We need the housing for a mower's wheel gearbox. Datum: the axle's axis, and the motor's mounting face at z 0; x runs to the motor, z to the wheel, in mm.

- Gears turn about x 0 (radius 46.8, z 25 to 36), x 55.6 (32.1, from z 16.2) and x 94.45 (28.6, from z 7.5). The last two run on fixed 6 mm pins.
- The axle's inner bearing, 28 x 8, sits at z 5 to 13.
- Motor at x 128.55: 1.2 kg, 22 mm spigot, four M4 on a 40 mm circle.
- A cover closes it at z 48. It also holds the outer ends of both pins and the axle's outer bearing.
- The mower's frame offers four 9.4 mm bosses, ending at z 0, at (43, ±39.4) and (80, ±34.5), for 4.8 mm screws. The closed gearbox must come off without being opened.
- Wheel torque is up to 22 N m. Grease inside, wet grass outside.
- 20,000 a year.

Bearing, pins and motor should share one part, so that at this end the gear centres depend on one moulding; at the other end the cover sets them. I mould it in PA6 with 30 % glass, with 3 mm walls that follow the gears as two circles and their tangents. The bearing seat is moulded small and bored to 27.95 mm for a press fit. Posts carry the two pins up to just under their gears, and ribs stiffen the floor round the bearing.

To reach the frame screws with the box closed, four wells of 10.2 mm bore run from the cover's side down to the floor, outside the gears' reach. On the back, four collars fit over the frame's bosses. One has 0.15 mm of play and locates the case; the others have 0.6 mm, since two mouldings never agree on four places.

The screws' heads set that bore. The pan head of a 4.8 mm tapping screw is up to 9.5 mm across, and the screw may stand 0.25 mm off centre in its 5.3 mm hole. That takes 10 mm; in a bore of 9.5 mm the head could jam before it clamps. So the bore is 10.2 mm at the floor and widens upward with its draft; with the outside at 14 mm, the well's wall is still 1.5 mm at its mouth.

The motor's screws lie inside, two of them under a gear. Six ears round the joint take the cover's screws.

The part in CadQuery (millimetres):

```python
"""Gear case. It is built up and closed as a unit. Four collars on its back fit over the frame's bosses, and four wells lead the screws down to them from outside."""

import math
import cadquery as cq

SIDES = (-1, 1)
DRAFT = 1
PILOT = {2.9: 2.4, 3.5: 2.9, 4.2: 3.45, 4.8: 3.95}  # cored holes for thread-forming screws
CLEAR = {2.9: 3.2, 3.5: 3.9, 4.2: 4.6, 4.8: 5.3}
STAGES = [(1.5, 13, 61), (1.25, 12, 50), (0.8, 15, 70)]
CENTRE_PLAY = 0.1
SHAFTS = [sum(m * (a + b) / 2 + CENTRE_PLAY for m, a, b in STAGES[:k + 1]) for k in range(3)]
CASE_DEPTH = 48
CASE_WALL = 3
CASE_R = (49.5, 33)
FIRST_GEAR_Z = 7.5
SECOND_GEAR_Z = 16.2
BEARING_Z = (5, 42)
BEARING_SEATS = (27.95, 31.95)  # 6001 and 6002, pressed in
CASE_EARS = [(-60, 0), (173, 0)] + [(u, s * v) for u, v in ((4, 60), (104, 47)) for s in SIDES]
CASE_SCREWS = [(u, s * v) for u, v in ((43, 39.4), (80, 34.5)) for s in SIDES]
CASE_WELL, STANDOFF = (10.2, 14), 9.4  # bore and outside of the wells that the frame screws are driven down, with room for a 9.5 mm head 0.25 mm off centre; the frame's bosses at their ends
COLLAR_PLAY = (0.15, 0.6, 0.6, 0.6)  # the first collar locates the case; the others leave room for what two mouldings scatter
CASE_COLLAR, CASE_GATE = 3, (36, 0)  # the sprue is cut off level with the collars
DRIVE_MOTOR_PCD = 40
DRIVE_MOTOR_PILOT = 22


def post(points, d, root, tip, draft=0.6):
    """Round posts or holes along z, d across at their tips and wider toward their roots."""
    length = abs(tip - root)
    cone = cq.Solid.makeCone(
        d / 2 + length * math.tan(math.radians(draft)), d / 2, length,
        cq.Vector(0, 0, root), cq.Vector(0, 0, tip - root),
    )
    return cq.Workplane("XY").pushPoints(points).eachpoint(lambda loc: cone.moved(loc))


def bore(points, d, z0, z1):
    return cq.Workplane("XY", origin=(0, 0, z0)).pushPoints(points).circle(d / 2).extrude(z1 - z0)


def pilot(points, d, mouth, floor):
    """Cored holes, d across at their mouths."""
    return post(points, d - 0.02 * abs(floor - mouth), mouth, floor, 0.573)


def seat(at, d, mouth, floor, lead=0.6):
    """A straight bore with a lead-in at its mouth."""
    way = math.copysign(1, floor - mouth)
    return (
        cq.Workplane("XZ")
        .polyline([
            (0, mouth - way), (d / 2 + lead, mouth - way), (d / 2 + lead, mouth),
            (d / 2, mouth + way * lead), (d / 2, floor), (0, floor),
        ])
        .close()
        .revolve(360, (0, 0), (0, 1))
        .translate((at[0], at[1], 0))
    )


GEAR_PINS = (6, 6)


def case_outline(z, grow):
    """The room for the gears: two circles and their tangents, drawn at z and facing down."""
    far = SHAFTS[2]
    lean = (CASE_R[0] - CASE_R[1]) / far
    rise = math.sqrt(1 - lean ** 2)
    big, small = CASE_R[0] + grow, CASE_R[1] + grow
    return (
        cq.Workplane(cq.Plane(origin=(0, 0, z), xDir=(1, 0, 0), normal=(0, 0, -1)))
        .moveTo(big * lean, big * rise)
        .threePointArc((-big, 0), (big * lean, -big * rise))
        .lineTo(far + small * lean, -small * rise)
        .threePointArc((far + small, 0), (far + small * lean, small * rise))
        .close()
    )


def case_flange(z0, z1):
    """The joint face with its six ears."""
    flange = case_outline(z1, CASE_WALL + 1.4).extrude(z1 - z0)
    for u, v in CASE_EARS:
        ear = (
            cq.Workplane("XY")
            .center(-4.25, 0)
            .rect(19.5, 11)
            .extrude(z1 - z0)
            .edges("|Z")
            .fillet(5)
            .rotate((0, 0, 0), (0, 0, 1), math.degrees(math.atan2(v, u - (0 if u < 10 else 98))))
            .translate((u, v, z0))
        )
        flange = flange.union(ear)
    return flange


motor = (SHAFTS[2], 0)

case = (
    case_outline(CASE_DEPTH, CASE_WALL + 0.6)
    .extrude(CASE_DEPTH, taper=DRAFT)
    .edges("<Z")
    .fillet(CASE_WALL)
    .union(case_flange(CASE_DEPTH - 3, CASE_DEPTH))
    .union(post(CASE_EARS, 8, CASE_DEPTH - 1, CASE_DEPTH - 15))
)
room = (
    case_outline(CASE_DEPTH + 1, 0.6)
    .extrude(CASE_DEPTH + 1 - CASE_WALL, taper=DRAFT)
    .edges("<Z")
    .fillet(CASE_WALL / 2)
)
case = case.cut(room)

# bearing and gear pin bosses, rounded into the floor
case = (
    case.union(post([(0, 0)], 34, 2, BEARING_Z[0] + 8))
    .union(post([(SHAFTS[0], 0)], 12.4, 2, SECOND_GEAR_Z - 0.2))
    .union(post([(SHAFTS[1], 0)], 11.6, 2, FIRST_GEAR_Z - 0.2))
    .edges(cq.selectors.BoxSelector((-20, -20, CASE_WALL - 0.1), (105, 20, CASE_WALL + 0.1), boundingbox=True))
    .fillet(CASE_WALL / 2)
)

# three ribs from the bearing boss to the wall
ribs = (
    cq.Workplane("XY", origin=(0, 0, 2))
    .polarArray(33, 90, 180, 3)
    .rect(34, 2)
    .extrude(8, taper=0.6)
)
case = case.union(ribs)

# screw wells, collars and sprue
case = (
    case.union(post(CASE_SCREWS, CASE_WELL[1], 2, CASE_DEPTH, 0.5))
    .union(post(CASE_SCREWS, STANDOFF + 4.6, 2.5, -CASE_COLLAR))
    .union(post([CASE_GATE], 4, 1, -CASE_COLLAR))
    .cut(post(CASE_SCREWS, CASE_WELL[0], CASE_DEPTH + 1, CASE_WALL, 0.5))
)
for at, play in zip(CASE_SCREWS, COLLAR_PLAY):
    case = case.cut(seat(at, STANDOFF + play, -CASE_COLLAR, 0))

# bearing seat and gear pins
case = case.cut(seat((0, 0), BEARING_SEATS[0], BEARING_Z[0] + 8, BEARING_Z[0])).cut(bore([(0, 0)], 24, CASE_WALL, 10))
for x, d, z in zip(SHAFTS, GEAR_PINS, (SECOND_GEAR_Z, FIRST_GEAR_Z)):
    case = case.cut(seat((x, 0), d - 0.05, z - 0.2, CASE_WALL, 0.4))

# motor pilot and screws
motor_screws = (
    cq.Workplane("XY", origin=(motor[0], motor[1], -1))
    .polarArray(DRIVE_MOTOR_PCD / 2, 45, 360, 4)
    .circle(4.5 / 2)
    .extrude(5)
)
case = case.cut(seat(motor, DRIVE_MOTOR_PILOT + 0.1, 0, 4)).cut(motor_screws)

# frame screws and cored holes in the ears
case = (
    case.cut(bore(CASE_SCREWS, CLEAR[4.8], -1, 4))
    .cut(pilot(CASE_EARS, PILOT[4.2] + 0.1, CASE_DEPTH, CASE_DEPTH - 16))
)

result = case
```
